Housing and cylinder of a two-jaw pneumatic gripper, 800 a year. X is the jaw travel; heights count from the base.
- Jaws: T-guide along X, foot 25 x 12 from height 32, neck 15 up to 53; 104 N m tipping a jaw.
- Piston: oval bore 52 x 38, 8 bar; its seal rises to 25.4. Stem bush: 17 H7 seat from 22.5 to 32.
- Bottom cover: 5.4 thick, 54.5 long, bulging to 60; M4 screws on 33 x 42.
- Top plate: M3 on 21 x 25.
- Mounting: M6 in the base on 66 x 38, or M5 from above; two M6 screws front to back, 66 apart, 25 high; 10 H7 seats.
- Ports 49 apart, 15 high: G1/8 in front, M5 behind.
- Switches: 4 mm magnetic ones in front; 10 mm bushes, 88 apart, entering from below at height 20.
- Room: 135 x 57 x 53.

Guide, cylinder and seats must all be machined, so at 800 a year a casting saves little and may leak. The body is milled from a sawn 7075-T6 block in six set-ups, then hard anodised, which gives the jaws a hard surface to slide on. The cylinder is polished for its seal.

It measures 120 x 50 x 53. The lower block is only 81 long, so the proximity switches enter from below under the overhangs. The side screws' head bores, 11 wide, leave 1.5 of wall beside the cylinder, and 1.2 where it widens at the top.

A straight drilling between front and back ports would cut the bore. Two at 12° pass round its end with 1.3 of wall. Above the seal's travel the bore widens by 0.3, where the polishing lap and the feed drilling end.

The back face is relieved 0.2 above the guide floor, so a plate bolted there can't pinch the guide.

The part in CadQuery (millimetres):

```python
"""Body."""

from math import cos, radians, sin, tan
import cadquery as cq

# Threads: major and core diameter
M3, M4, M5, M6 = (3, 2.5), (4, 3.3), (5, 4.2), (6, 5)
G18 = (9.728, 8.8)  # ISO 228 G1/8
# Tappings: thread, its depth, drilled depth
MOUTH = 0.15  # countersink beyond a thread's major diameter
LEAD = 0.3  # lead-in of bores and seats
EDGE = 0.4  # broken edges
PISTON_STROKE = 12.5
LENGTH, WIDTH, HEIGHT = 120, 50, 53
BASE_L, STEP_H, STEP_R = 81, 20, 1
SIDE_CHAMFER, TOP_CHAMFER = 1.5, 0.8
CORNER_X, CORNER_Y = 2, 0.8
BACK_RELIEF = 0.2  # a plate bolted to the back can't pinch the guide
GUIDE_Z, GUIDE_W, GUIDE_H, NECK_W = 32, 25, 12, 15
MOUNT_X, MOUNT_Y = 66, 38
MOUNT_CBORE_D, CROSS_Z, CROSS_CBORE_D = 9, 25, 11
MOUNT_TAP, MOUNT_CBORE_Z = ((M6[0], 5.1), 13, 34), 33  # the core lets an M5 screw through
CROSS_D, CROSS_CBORE_DEEP = 6.6, 29
SEAT_D, SEAT_DEEP = 10, 4  # the same in base, back and jaws
END_PITCH, END_Z = 33, 30  # for the end plates of the dust-proof version
END_TAP = (M3, 5, 7)
COVER_L = 54.5
COVER_GAP = 0.1
RECESS_H = 5.5
COVER_BULGE_L, COVER_BLEND_R = 60, 20
SPIGOT_H = 3.1
SPIGOT_TOP = RECESS_H + SPIGOT_H
PIN_X = 24
PIN_Y = 22
PIN_D = 2
PIN_DEEP = 4
PIN_PILOT_D = 1.8
PIN_SPARE = 0.8
COVER_SCREW_X = 33
COVER_SCREW_Y = 42
COVER_TAP = (M4, 8.5, 10.5)
BORE_L, BORE_W, ROOF_Z = 52, 38, 28.5
BORE_LEAD, LEAD_ANGLE = 0.5, 30  # lead-in for the seals
BORE_ARC_X = (BORE_L - BORE_W) / 2
RUN_OUT_H, RUN_OUT_DEEP = 2.8, 0.3  # above the seal's travel: the polishing lap and the feed drilling end here
PISTON_H = 6.9
PISTON_LIFT = 0.2
PISTON_Z = SPIGOT_TOP + PISTON_LIFT
DISH_DEEP = 7.2
DISH_Z = PISTON_Z + PISTON_H - DISH_DEEP
SMALL_GLAND = 0.8
PORT_GROOVE_D = 5.6
BOSS_D = 21
STEM_BUSH_D = 17
FLANGE_T = 1.5
STEM_BUSH_Z = DISH_Z + PISTON_STROKE
BOSS_Z = STEM_BUSH_Z + FLANGE_T
BUSH_PITCH, BUSH_SEAT_D = 88, 10
BUSH_L = 11.2
SWITCH_HOLE_D = 9.2
CLAMP_Z, CLAMP_HOLE_D = 28, 4.5
CLAMP_HOLE_DEEP = 12
SLOT_PITCH, SLOT_W, SLOT_D, SLOT_AXIS_DEEP, SLOT_TOP = 6, 3, 4.2, 2.3, 35
SLOT_BORE_TOP, SLOT_MOUTH_DEEP = SLOT_TOP - SLOT_W, SLOT_AXIS_DEEP + 1  # drilled from the base and opened by a flat mill
PORT_PITCH, PORT_Z = 49, 15
FRONT_PORT, BACK_PORT = (G18, 7, 8.6), (M5, 6, 8.5)
BASE_PORT_PITCH, BASE_PORT_Y, AIR_D = 47, 17, M3[1]
BASE_PORT_DEEP = PORT_Z + 1 - RECESS_H
LINK_X, LINK_ANGLE = 23.7, 12  # two drillings join each front port to the back one, round the bore's end
LINK_DEEP = WIDTH / 2 / cos(radians(LINK_ANGLE)) + 0.5
FEED_X, FEED_Z = -20, 26.5  # plugged drilling into the upper chamber
FEED_TAP, FEED_RISE, FEED_DEEP = (M4, 6, 8.5), 0.4, 12.5  # its last stretch lies higher, and ends in the run-out
RISER_X, RISER_Y, RISER_TAP = -21, -16.5, (M3, 5, 22)  # from the left port up to it
DROP = (BASE_PORT_PITCH / 2, RISER_Y)  # from the right port down into the cover
PURGE_Z = 40
PURGE_TAP, PURGE_D = (M5, 7.2, 8.7), 2
PLATE_SCREW_X = 21
PLATE_SCREW_Y = 25
PLATE_TAP = (M3, 5.5, 7)
LABEL_X = -29.3
LABEL_Z = 43
LABEL_L = 25
LABEL_W = 10
LABEL_GAP, LABEL_POCKET_DEEP, LABEL_CHAMFER = 0.25, 0.4, 0.2
SIDES = (-1, 1)
FRONT = cq.Plane((0, -WIDTH / 2, 0), (1, 0, 0), (0, -1, 0))
BACK = cq.Plane((0, WIDTH / 2, 0), (-1, 0, 0), (0, 1, 0))
ENDS = [cq.Plane((s * LENGTH / 2, 0, 0), (0, s, 0), (s, 0, 0)) for s in SIDES]


def pair(pitch, y):
    return [(s * pitch / 2, y) for s in SIDES]


def four(x_pitch, y_pitch):
    return pair(x_pitch, -y_pitch / 2) + pair(x_pitch, y_pitch / 2)[::-1]


def from_below(z, spots):
    plane = cq.Plane((0, 0, z), (1, 0, 0), (0, 0, -1))
    return cq.Workplane(plane).pushPoints([(x, -y) for x, y in spots])


def from_above(z, spots):
    return cq.Workplane("XY", origin=(0, 0, z)).pushPoints(spots)


def on(plane, spots):
    return cq.Workplane(plane).pushPoints(spots)


BASE_SEATS = [(MOUNT_X / 2, -MOUNT_Y / 2), (-MOUNT_X / 2, MOUNT_Y / 2)]
BASE_PORTS = pair(BASE_PORT_PITCH, BASE_PORT_Y)
SLOT_AXES = pair(SLOT_PITCH, SLOT_AXIS_DEEP - WIDTH / 2)
LINKS = [
    cq.Plane(
        (sx * LINK_X, sy * WIDTH / 2, PORT_Z),
        (0, 0, 1),
        (-sx * sin(radians(LINK_ANGLE)), sy * cos(radians(LINK_ANGLE)), 0),
    )
    for sx in SIDES
    for sy in SIDES
]
SEALED_PORTS = [*BASE_PORTS, DROP]


def drill(places, *steps):
    """Stepped drills at the places, each step a diameter and its depth."""
    profile = [(0, 0), *[(d / 2, -deep) for d, deep in steps], (0, -steps[-1][1])]
    tool = cq.Workplane("XZ").polyline(profile).close().revolve().val()
    return places.eachpoint(lambda loc: tool.moved(loc), True)


def straight_hole(places, d, deep):
    return drill(places, (d, 0), (d, deep))


def plain_hole(places, d, deep, lead=LEAD):
    return drill(places, (d + 2 * lead, 0), (d, lead), (d, deep))


def tapped_hole(places, tapping):
    (d, core), deep, drilled = tapping
    return drill(places, (d + 2 * MOUTH, 0), (d, MOUTH), (d, deep), (core, deep), (core, drilled))


def stepped_hole(places, d, seat_d, seat_deep, deep):
    return drill(places, (seat_d, 0), (seat_d, seat_deep), (d, seat_deep), (d, deep))


def mirrored(half):
    return half + [(-x, z) for x, z in half[::-1]]


def side_outline():
    """The body seen from the front."""
    recess_x = COVER_L / 2 + COVER_GAP
    return mirrored([
        (recess_x, RECESS_H),
        (recess_x, 0),
        (BASE_L / 2, 0),
        (BASE_L / 2, STEP_H),
        (LENGTH / 2, STEP_H),
        (LENGTH / 2, HEIGHT),
    ])


def plan_outline():
    """The body seen from above."""
    x, y = LENGTH / 2, WIDTH / 2
    half = [(x - CORNER_X, -y), (x, CORNER_Y - y), (x, y - CORNER_Y), (x - CORNER_X, y)]
    return mirrored(half)


def guide_outline(grow=0):
    """The T-slot seen from its end."""
    return mirrored([
        (GUIDE_W / 2 + grow, GUIDE_Z - grow),
        (GUIDE_W / 2 + grow, GUIDE_Z + GUIDE_H + grow),
        (NECK_W / 2 + grow, GUIDE_Z + GUIDE_H + grow),
        (NECK_W / 2 + grow, HEIGHT + grow),
    ])


def bevels(plane, spots, size):
    return on(plane, spots).polygon(4, 2 * size).extrude(LENGTH / 2, both=True)


def cover_recess(grow):
    """Straight ends with a bulge that follows the bore."""
    bulge = (
        cq.Workplane("XY")
        .slot2D(COVER_BULGE_L + 2 * grow, COVER_BULGE_L - 2 * BORE_ARC_X + 2 * grow)
        .extrude(RECESS_H)
    )
    return (
        cq.Workplane("XY")
        .rect(COVER_L + 2 * grow, WIDTH)
        .extrude(RECESS_H)
        .union(bulge)
        .edges("|Z")
        .filter(lambda e: abs(e.Center().y) < WIDTH / 2 - 1)
        .fillet(COVER_BLEND_R - grow)
    )


def bore_outline(z=0, grow=0):
    return cq.Workplane("XY", origin=(0, 0, z)).slot2D(BORE_L + 2 * grow, BORE_W + 2 * grow)


# Stepped block
body = (
    cq.Workplane(FRONT)
    .polyline(side_outline())
    .close()
    .extrude(-WIDTH)
    .edges("|Y")
    .filter(lambda e: abs(e.Center().z - STEP_H) < 0.01)
    .fillet(STEP_R)
)
body = body.faces("|Y").edges().chamfer(EDGE)
body = body.intersect(cq.Workplane("XY").polyline(plan_outline()).close().extrude(HEIGHT))
body = body.cut(
    cq.Workplane("XY")
    .box(LENGTH, BACK_RELIEF, HEIGHT, centered=(True, False, False))
    .translate((0, WIDTH / 2 - BACK_RELIEF, GUIDE_Z))
)

# Guide, and the chamfers round the two rails
body = (
    body.cut(cq.Workplane("YZ").polyline(guide_outline()).close().extrude(LENGTH / 2, both=True))
    .cut(bevels("YZ", pair(WIDTH, HEIGHT), SIDE_CHAMFER))
    .cut(bevels("YZ", pair(NECK_W, HEIGHT), TOP_CHAMFER))
    .cut(bevels("XZ", pair(LENGTH, HEIGHT), TOP_CHAMFER))
    .cut(bevels("YZ", pair(NECK_W, GUIDE_Z + GUIDE_H), LEAD))  # the lips clear the roots of the jaws' necks
)
for end in ENDS:
    body = body.cut(
        cq.Workplane(end)
        .polyline(guide_outline(EDGE))
        .close()
        .workplane(offset=-EDGE)
        .polyline(guide_outline())
        .close()
        .loft(ruled=True)
    )

# Cover recess, the cylinder with its lead-in and run-out, and the boss that seats the stem bush
body = (
    body.cut(cover_recess(COVER_GAP))
    .cut(bore_outline().extrude(ROOF_Z))
    .cut(bore_outline(RECESS_H, BORE_LEAD).extrude(BORE_LEAD / tan(radians(LEAD_ANGLE)), taper=LEAD_ANGLE))
    .cut(bore_outline(ROOF_Z, RUN_OUT_DEEP).extrude(-RUN_OUT_H))
    .union(cq.Workplane("XY", origin=(0, 0, BOSS_Z)).circle(BOSS_D / 2).extrude(ROOF_Z - BOSS_Z))
    .cut(plain_hole(from_above(GUIDE_Z, [(0, 0)]), STEM_BUSH_D, GUIDE_Z - BOSS_Z))
    .cut(plain_hole(from_below(BOSS_Z, [(0, 0)]), STEM_BUSH_D, GUIDE_Z - BOSS_Z))
)

# Mounting holes
body = (
    body.cut(tapped_hole(from_below(0, four(MOUNT_X, MOUNT_Y)), MOUNT_TAP))
    .cut(plain_hole(from_above(HEIGHT, four(MOUNT_X, MOUNT_Y)), MOUNT_CBORE_D, HEIGHT - MOUNT_CBORE_Z, EDGE))
    .cut(plain_hole(on(FRONT, pair(MOUNT_X, CROSS_Z)), CROSS_CBORE_D, CROSS_CBORE_DEEP))
    .cut(straight_hole(on(FRONT, pair(MOUNT_X, CROSS_Z)), CROSS_D, WIDTH))
    .cut(plain_hole(from_below(0, BASE_SEATS), SEAT_D, SEAT_DEEP))
    .cut(plain_hole(on(BACK, pair(MOUNT_X, CROSS_Z)), SEAT_D, SEAT_DEEP))
)
for end in ENDS:
    body = body.cut(tapped_hole(on(end, pair(END_PITCH, END_Z)), END_TAP))

# Pin and screws of the two covers
body = (
    body.cut(plain_hole(from_below(RECESS_H, [(PIN_X, PIN_Y)]), PIN_D, PIN_DEEP))
    .cut(straight_hole(from_below(RECESS_H, [(PIN_X, PIN_Y)]), PIN_PILOT_D, PIN_DEEP + PIN_SPARE))
    .cut(tapped_hole(from_below(RECESS_H, four(COVER_SCREW_X, COVER_SCREW_Y)), COVER_TAP))
    .cut(tapped_hole(from_above(HEIGHT, four(PLATE_SCREW_X, PLATE_SCREW_Y)), PLATE_TAP))
    # room for the foot of the countersunk head
    .cut(plain_hole(from_above(HEIGHT, four(PLATE_SCREW_X, PLATE_SCREW_Y)), M3[0], 1, EDGE))
)

# Ports and air drillings
body = body.cut(tapped_hole(on(FRONT, pair(PORT_PITCH, PORT_Z)), FRONT_PORT))
body = body.cut(tapped_hole(on(BACK, pair(PORT_PITCH, PORT_Z)), BACK_PORT))
for link in LINKS:
    body = body.cut(straight_hole(on(link, [(0, 0)]), AIR_D, LINK_DEEP))
body = (
    body.cut(stepped_hole(from_below(RECESS_H, SEALED_PORTS), AIR_D, PORT_GROOVE_D, SMALL_GLAND, BASE_PORT_DEEP))
    .cut(tapped_hole(from_below(RECESS_H, [(RISER_X, RISER_Y)]), RISER_TAP))
    .cut(tapped_hole(on(FRONT, [(FEED_X, FEED_Z)]), FEED_TAP))
    .cut(straight_hole(on(FRONT, [(FEED_X, FEED_Z + FEED_RISE)]), AIR_D, FEED_DEEP))
)
for plane, relief in ((FRONT, 0), (BACK, BACK_RELIEF)):
    purge = cq.Workplane(plane).workplane(offset=-relief).pushPoints([(0, PURGE_Z)])
    body = body.cut(tapped_hole(purge, PURGE_TAP)).cut(straight_hole(purge, PURGE_D, WIDTH / 2))

# Seats of the proximity bushes, whose bores scallop the lower block, and their clamp screws
body = (
    body.cut(stepped_hole(from_below(0, pair(BUSH_PITCH, 0)), SWITCH_HOLE_D, BUSH_SEAT_D, STEP_H + BUSH_L, GUIDE_Z))
    .cut(plain_hole(on(FRONT, pair(BUSH_PITCH, CLAMP_Z)), CLAMP_HOLE_D, CLAMP_HOLE_DEEP))
    .cut(straight_hole(on(FRONT, pair(BUSH_PITCH, CLAMP_Z)), M4[0], WIDTH / 2))
)

# C-slots and the label's pocket
label_l, label_w = LABEL_L + 2 * LABEL_GAP, LABEL_W + 2 * LABEL_GAP
body = (
    body.cut(straight_hole(from_below(0, SLOT_AXES), SLOT_D, SLOT_BORE_TOP))
    .cut(on(FRONT, pair(SLOT_PITCH, SLOT_TOP / 2)).slot2D(SLOT_TOP, SLOT_W, 90).extrude(-SLOT_MOUTH_DEEP))
    .cut(
        on(FRONT, pair(SLOT_PITCH, SLOT_TOP / 2))
        .slot2D(SLOT_TOP + 2 * LEAD, SLOT_W + 2 * LEAD, 90)
        .extrude(-LEAD, taper=45)
    )
    .cut(on(FRONT, [(LABEL_X, LABEL_Z)]).slot2D(label_l, label_w).extrude(-LABEL_POCKET_DEEP))
    .cut(
        on(FRONT, [(LABEL_X, LABEL_Z)])
        .slot2D(label_l + 2 * LABEL_CHAMFER, label_w + 2 * LABEL_CHAMFER)
        .extrude(-LABEL_CHAMFER, taper=45)
    )
)

result = body
```
